The shell carries the drives of a therapy glove, indoors, on the back of a forearm that measures 75 x 86 mm at x = 30 and 61 x 52 mm at x = 184, over 6 mm of foam; x runs toward the hand along the shell's top centre line. Six feet, 9.6 mm across, each with an M3 screw, stand on shoulders of 27 mm outside radius that start 9 mm from the centre line, at (x, degrees round, thumb side positive) (−17, 10), (−17, −34), (97, 35), (109, −11), (8, 40) and (74, 33). A metal bar 18 mm wide lies on top from x = 107 forward, held from below by M3 screws at x = 114, 148 and 182 whose heads may not stand into the foam; bending reaches 3.5 N m at its rear end, and ten shells are needed a year.

Ten a year rule out a mould, so the shell is cut from 3 mm ABS sheet and draped hot over a form. That allows bends about straight lines only: a flat top 18 mm wide, a 45° bend on each side at 24 mm inside radius, and an 8 mm flap beyond it.

The bent sides give the stiffness. A flat strip 18 mm wide would see 3,500 / (18 x 3² / 6) = 130 MPa; with the sides I estimate about 11 MPa. The top runs on to x = 200 to back the bar, while the sides slope back to x = 102 at their edges.

Six 4 mm holes take M3 inserts as long as the sheet is thick. The bar's three holes are countersunk from inside to 6.72 mm, so that flat heads lie flush under the foam.

The model, in build123d:

```python
"""Splint shell."""

import math
from typing import NamedTuple
from build123d import *

SHELL_T, CUFF_T, NEUTRAL = 3, 6, 0.5
FOLDS = ((9, 0, 45, 18), (18, 4.5, 45, 18), (11, 2, 26, 46))  # flat before the bend, fan of its line, angle, radius on the skin; the shell takes only the first row
SHELL_ENDS = ((-23, 194), (-23, 126))  # rear and front end of each bend line
TONGUE = ((194, 9), (200, 5))  # x and half width at the front end of the flat top; it lies over the glove's hem
SHELL_FLAP = ((-23, 8), (102, 8))
STAY_SCREWS = (114, 148, 182)
SINK_D = 6.72
EDGE_R = 5
INSERT_D = 4
PLATE_FEET = ((-17, 10, 16), (-17, -34, 12), (97, 35, 12), (109, -11, 8))  # x, angle round the shell's shoulder, screw length
MOUNT_FEET = ((8, 40, 16), (74, 33, 12))
M3_HOLE = 3.4


def point(place, x=0.0, y=0.0, z=0.0):
    return (place * Pos(x, y, z)).position


def way(place, x=0.0, y=0.0, z=0.0):
    return (point(place, x, y, z) - place.position).normalized()


class Fold(NamedTuple):
    start: Location  # where the bend begins, on the inside
    flat: Location  # the same place in the blank
    angle: float
    radius: float
    allowance: float

    def at(self, share):
        return self.start * Pos(0, 0, -self.radius) * Rot(-self.angle * share, 0, 0) * Pos(0, 0, self.radius)


def folds(lift, thickness, count):
    """The bends of the far half of a sheet that lies lift above the skin."""
    place, flat, out = Pos(0, 0, lift - SHELL_T - CUFF_T), Location(), []
    for width, fan, angle, radius in FOLDS[:count]:
        step = Pos(0, width, 0) * Rot(0, 0, -fan)
        out.append(Fold(place * step, flat * step, angle, radius + lift, math.radians(angle) * (radius + lift + NEUTRAL * thickness)))
        place, flat = out[-1].at(1), out[-1].flat * Pos(0, out[-1].allowance, 0)
    return out


def panel(corners, rounded=(), radius=EDGE_R):
    face = Face(Wire.make_polygon([(x, y, 0) for x, y in corners]))
    return face.fillet_2d(radius, [v for v in face.vertices() if any(math.dist((v.X, v.Y), c) < 0.01 for c in rounded)]) if rounded else face


def panels(bends, ends, tip, flap):
    """The flat parts of the far half: each one's place, its place in the blank, and its face."""
    top = bends[0].flat.position.Y
    nose = [*((x, -y) for x, y in tip), *tip[::-1]]
    out = [(bends[0].start * Pos(0, -top, 0), Location(), panel([(ends[0][0], -top), *nose, (ends[0][0], top)], nose[1:-1]))]
    for k, bend in enumerate(bends):
        flat, (rear, front) = bend.flat * Pos(0, bend.allowance, 0), ends[2 * k + 1]
        if bend is bends[-1]:
            face = panel([(rear, 0), (front, 0), *flap[::-1]], flap)
        else:
            edge = [point(flat.inverse() * bends[k + 1].flat, x) for x in ends[2 * k + 2][::-1]]
            face = panel([(rear, 0), (front, 0), *((p.X, p.Y) for p in edge)])
        out.append((bend.at(1), flat, face))
    return out


def folded(bends, ends, tip, flap, thickness):
    flats = [Solid.extrude(place * face, way(place, z=1) * thickness) for place, _, face in panels(bends, ends, tip, flap)]
    with BuildPart() as side:
        add(flats[1:])
        for k, bend in enumerate(bends):
            (rear, front), (rear_end, front_end) = ends[2 * k], ends[2 * k + 1]
            cross = bend.start * Face(Wire.make_polygon([(-50, 0, 0), (220, 0, 0), (220, 0, thickness), (-50, 0, thickness)]))
            rolled = Solid.revolve(cross, bend.angle, Axis(point(bend.start, z=-bend.radius), way(bend.start, x=-1)))
            spans = [(bend.at(s), rear + (rear_end - rear) * s, front + (front_end - front) * s) for s in (-0.2, 0, 0.2, 0.4, 0.6, 0.8, 1, 1.2)]
            outline = Solid.make_loft([p * Wire.make_polygon([(a, 0, -1), (b, 0, -1), (b, 0, thickness + 1), (a, 0, thickness + 1)]) for p, a, b in spans])
            add(rolled & outline)
    with BuildPart() as sheet:
        add(side.part)
        mirror(about=Plane.XZ)
        add(flats[0])
    return sheet.part


SHELL_SHEET = folds(CUFF_T, SHELL_T, 1), SHELL_ENDS, TONGUE, SHELL_FLAP, SHELL_T
SHOULDER_Y, SHOULDER_R = FOLDS[0][0], FOLDS[0][3] + CUFF_T + SHELL_T


def on_shell(x, angle, _length=0):
    """A place on the outside of the shell's shoulder; a positive angle is toward the thumb."""
    return Pos(x, -math.copysign(SHOULDER_Y, angle), -SHOULDER_R) * Rot(angle, 0, 0) * Pos(0, 0, SHOULDER_R)


with BuildPart() as shell:
    add(folded(*SHELL_SHEET))
    with Locations(*[on_shell(*foot) * Pos(0, 0, -SHELL_T / 2) for foot in PLATE_FEET + MOUNT_FEET]):
        Cylinder(INSERT_D / 2, SHELL_T + 2, mode=Mode.SUBTRACT)  # for the M3 inserts
    with Locations(*[Pos(x, 0, -SHELL_T) * Rot(180, 0, 0) for x in STAY_SCREWS]):
        CounterSinkHole(M3_HOLE / 2, SINK_D / 2, SHELL_T, 90)

result = shell.part
```
